Five of these stand on the tool half of a robot tool changer. A sliding plate hooks under their heads to hold the tool. Datum: the shoulder, z = 0, head side positive.

- Tool disc: 10 mm bore from z 0 to 10; below it an M6 thread through 11.5 mm, which the part must not fill.
- Lock plate, z 10.15 to 14.85: the head passes a 19.2 mm hole, then the neck slides along an 11.8 mm slot. A V-track with sides at 30° to the plate bears on the head where it is 17 mm across, at z 14.85.
- Robot disc: hardened bush, z 15.1 to 19.1, of 17.97 mm bore at two of the pins and 18.02 mm at the other three; pocket floor at z 30.5. The heads in the two tighter bushes locate the tool with 0.07 mm of play; the other three join in under torque.
- An inductive sensor looks at the head at z 21.8.
- Pull 5.2 kN; side load 2.9 kN in the bush.
- 2,000 a year.

Head and neck rub at every change while the core takes 5.2 kN, so I turn the pin from quenched and tempered 420 bar, then induction harden and grind the head, cone and neck. This steel is magnetic, which suits the sensor.

The pull is worst in the thread relief, 4.6 mm across: 5,200 / 16.6 = 313 MPa, against a yield of 600. The neck, 9.98 mm, fits its bore closely and carries the side load, at about 220 MPa.

The cone under the head rises at 30° to match the track, and is ground from the shoulder, since that distance decides where the lock becomes tight. A 1 mm radius joins it to the neck.

The land is 17.9 mm and runs to z 23, past the sensor's axis. A nose tapers from there to 14 mm at z 28.5, so the pin can enter about 2 mm off centre. A hexagon socket in the end drives it.

The model, in FreeCAD:

```python
"""Locking pin. z = 0 is the shoulder, which bottoms in the tool disc; the cone under the head is ground from it."""

import math
import FreeCAD as App
import Part
from FreeCAD import Vector

POINT = math.tan(math.radians(31))  # rise of a 118 degree drill point
TOOL_T = ROBOT_T = 21.5
PLATE_PLAY = 0.15
CONE = 30
SEAT_R = 8.5
CONE_SLOPE = math.tan(math.radians(CONE))
PIN_M, PIN_SUNK, PIN_SHORT = 6, 10, 1
NECK_D, NECK_PLAY, PIN_HEAD_D = 10, 0.02, 17.9
PIN_L, PIN_NOSE, PIN_TIP_D, PIN_EDGE = 28.5, 5.5, 14, 0.6
PIN_RELIEF_D, PIN_RELIEF_W, PIN_ROOT = 4.6, 2, 1
PIN_KEY, PIN_KEY_DEPTH, PIN_PILOT_D, PIN_PILOT_DEPTH = 5.1, 5, 5.2, 7
PIN_SHOULDER = TOOL_T - PIN_SUNK
PIN_THREAD_L = PIN_SHOULDER - PIN_SHORT
BRACKET_T = 12
ROBOT_FACE = BRACKET_T + ROBOT_T
PLATE_LEVEL = ROBOT_FACE + PLATE_PLAY
STACK = 60
PIN_NECK_L = STACK - PIN_SHOULDER - PLATE_LEVEL - (SEAT_R - (NECK_D - NECK_PLAY) / 2) * CONE_SLOPE
PIN_LAND_Z = PIN_NECK_L + (PIN_HEAD_D - NECK_D + NECK_PLAY) / 2 * CONE_SLOPE


def section(*points):
    """Half section of a round piece, as (radius, z)."""
    half = [Vector(r, 0, z) for r, z in points]
    return Part.Face(Part.makePolygon(half + half[:1]))


def hole(*steps, point=True):
    """A stepped hole down from z = 0, as (diameter, depth) from the mouth; it ends in the drill's point, or flat."""
    wall, top = [], 0
    for d, depth in steps:
        wall += [(d / 2, -top), (d / 2, -depth)]
        top = depth
    half = section((0, 0), *wall, (0, -top - point * POINT * steps[-1][0] / 2))
    return half.revolve(Vector(0, 0, 0), Vector(0, 0, 1), 360)


neck, head = (NECK_D - NECK_PLAY) / 2, PIN_HEAD_D / 2
pin = section((0, -PIN_THREAD_L), (PIN_M / 2 - PIN_EDGE, -PIN_THREAD_L), (PIN_M / 2, PIN_EDGE - PIN_THREAD_L),
              (PIN_M / 2, -PIN_RELIEF_W), (PIN_RELIEF_D / 2, -PIN_RELIEF_W), (PIN_RELIEF_D / 2, 0),
              (neck - PIN_EDGE, 0), (neck, PIN_EDGE), (neck, PIN_NECK_L), (head, PIN_LAND_Z),
              (head, PIN_L - PIN_NOSE), (PIN_TIP_D / 2, PIN_L), (0, PIN_L))
pin = pin.revolve(Vector(0, 0, 0), Vector(0, 0, 1), 360)
root = [e for e in pin.Edges if isinstance(e.Curve, Part.Circle) and abs(e.CenterOfMass.z - PIN_NECK_L) < 0.01]
pin = pin.makeFillet(PIN_ROOT, root)
pin = pin.cut(hole((PIN_PILOT_D, PIN_PILOT_DEPTH)).translated(Vector(0, 0, PIN_L)))

key_r = PIN_KEY / 2 / math.cos(math.radians(30))
corners = [Vector(key_r * math.cos(math.radians(60 * i)), key_r * math.sin(math.radians(60 * i)), PIN_L)
           for i in range(6)]
key = Part.Face(Part.makePolygon(corners + corners[:1])).extrude(Vector(0, 0, -PIN_KEY_DEPTH))
pin = pin.cut(key)

result = pin
Part.show(result)
```
